Design a small support that carries steel tube above a welding table, so tacks don't fuse to the top. A table gets eight of them, which makes 24,000 a year.

The top is 4 mm steel with 16.1 holes every 50 mm. The support may be put down anywhere, including right over a hole, and must stay where it is put when a tube is slid across it. No tools. Other supports under the same tube are 11.5 high, measured from the table's top, and the tube has to lie level on all of them. The tube is 25 wide.

A clamp may press 1,500 N straight down on a single support. It works beside hot tacks and among spatter.

Because the table is steel, a magnet holds the rest anywhere without a fixing. The body is a plain disc of free-cutting steel, 38 across, turned and then faced to 11.5 to match the other supports.

The underside has a pocket 20.2 across and 4.35 deep for a bought ring magnet, 20 x 8 x 4, of a 150 °C grade. That leaves 0.3 for glue and sets the magnet 0.05 below the face, so the steel rim takes the clamp's force and the magnet none. The rim is about 8 wide and lies wholly outside a 16.1 hole when centred over one. At 1,500 N it sees only 2 MPa.

Above the pocket 7 mm of steel remains between tack and magnet. Edges have 0.5 chamfers, and the steel is blackened.

The part in FreeCAD (millimetres):

```python
"""Rest."""

import FreeCAD as App
import Part
from FreeCAD import Vector

EDGE = 0.5
LIFT = 11.5  # the rest and the other supports carry the tube at this height
REST_D = 38
RING_D = 20
RING_H = 4
GLUE_GAP, GLUE_BED, MAGNET_SUNK = 0.2, 0.3, 0.05  # each magnet is set on a shim while its bed of epoxy cures, so it never stands proud
RING_POCKET = MAGNET_SUNK + RING_H + GLUE_BED

rest = Part.makeCylinder(REST_D / 2, LIFT)
rest = rest.makeChamfer(EDGE, [e for e in rest.Edges if isinstance(e.Curve, Part.Circle)])
rest = rest.cut(Part.makeCylinder((RING_D + GLUE_GAP) / 2, RING_POCKET))

result = rest
Part.show(result)
```
